A control pendant hangs from a swinging arm on top of a machine column. Two fixed stops limit the swing to 100 degrees, so that the cable inside isn't twisted.

- The arm turns about a vertical pivot, the datum. A steel lug 40 wide reaches out 85 from it, 16 to 28 above a flat steel plate 20 thick.
- The plate has two M10 threads, each 80 from the pivot and 75.9 degrees from mid-swing.
- An operator may pull with 200 N at the arm's end, 1580 from the pivot.
- Outdoor-like damp and splashes.
- 120 a year.

At the end of the swing the lug's middle stands 50 degrees from mid-swing and the screw 75.9. Between them lie 80 x sin 25.9 = 35 mm. Half the lug takes 20, so the stop needs a radius of 15.

A round post of 30 mm diameter gives that at any turn on its screw, so there is nothing to align. It is 30 high and so covers the lug's full edge, which ends at 28.

The pull of 200 N becomes 316 N m, and the lug touches about 72 mm from the pivot, so the post sees 4.4 kN. At a height of 22 that tips it with 97 N m. A screw preload of 6.7 kN at the 14.5 mm radius inside the foot's chamfer holds it down, well within an M10 screw. It doesn't keep the post from sliding: at a friction of 0.15 that takes 29 kN, about all that an M10 screw of class 8.8 can give. So the pull may shift the post, by at most the 1 mm of play in its 11 mm bore, until it bears on the screw. The thread's 58 mm² then take the 4.4 kN at 76 N/mm², which class 8.8 carries easily.

S235 bright bar already has the diameter. It is faced, drilled, chamfered and zinc-plated.

The model, in build123d:

```python
"""Arm stop. Its z axis is the screw's, 80 from the pivot, and z = 0 lies on the plate."""

from functools import cache
from build123d import *

CLEAR = {3: 3.4, 4: 4.5, 5: 5.5, 6: 6.6, 8: 9, 10: 11, 12: 13.5, 16: 17.5}
EDGE = 0.5
ARM_STOP = (30, 30)


def lathe_outline(steps, inside=False, edge=EDGE):
    """(radius, z) along steps of (diameter, from, to), with the outer edges chamfered."""
    way, points = -1 if inside else 1, []
    for k, (diameter, start, end) in enumerate(steps):
        radius = diameter / 2
        for z, other, turn in ((start, k - 1, 1), (end, k + 1, -1)):
            proud = not 0 <= other < len(steps) or way * (diameter - steps[other][0]) > 2.5 * EDGE
            points += ([(radius - way * edge, z), (radius, z + turn * edge)] if proud else [(radius, z)])[::turn]
    return points


def turned(steps, bores=()):
    inner = lathe_outline(bores, inside=True) if bores else [(0, steps[0][1]), (0, steps[-1][2])]
    with BuildSketch(Plane.XZ) as section:
        Polygon(*lathe_outline(steps), *inner[::-1], align=None)
    revolve(section.sketch, Axis.Z)


ARM_STOP_STEPS, ARM_STOP_BORES = [(ARM_STOP[0], 0, ARM_STOP[1])], [(CLEAR[10], 0, ARM_STOP[1])]


@cache
def make_arm_stop():
    with BuildPart() as stop:
        turned(ARM_STOP_STEPS, ARM_STOP_BORES)
    return stop.part


result = make_arm_stop()
```
